- A hydraulic cylinder in a model crane's boom hangs on a 4 mm pin through two thin walls. One of these pieces sits on each side, between wall and cylinder.
- Boom: brass walls 1 mm thick, 20 mm apart inside, with 4.00 mm holes.
- Cylinder end: 16 mm wide. It must stay centred and still swing freely.
- Load: 370 N on the pin, shared by the two sides.
- The walls alone give the pin too little bearing length, so this piece must share its load.
- It is fixed in place for good before the boom is painted.
- 200 a year.

Half the load, 185 N, on a 4 mm pin in a 1 mm wall gives 46 MPa of bearing pressure. A ring 1.8 mm long, soldered to the wall and bored to the same 4 mm, brings the bearing length to 2.8 mm and the pressure to 16.5 MPa.

The length also centres the cylinder. Each side has 2 mm free, so 1.8 mm leaves 0.2 mm for it to swing.

The 8 mm outside diameter is there for the solder. It gives a face of 38 mm², which passes on the ring's share of about 119 N at 3 MPa.

Free-cutting brass turns quickly and solders to the brass boom. The ring is turned, reamed and parted off. Its ends are plain and square, so the solder face isn't reduced, and a mandrel through the bores lines everything up during soldering.

The model, in CadQuery:

```python
"""Spacer. Soldered inside the boom's wall, it bears the knuckle cylinder's pin with it."""

import cadquery as cq

PIN_D = 4
SPACER_L = 1.8

spacer = cq.Workplane("XY").circle(8 / 2).circle(PIN_D / 2).extrude(SPACER_L)

result = spacer
```
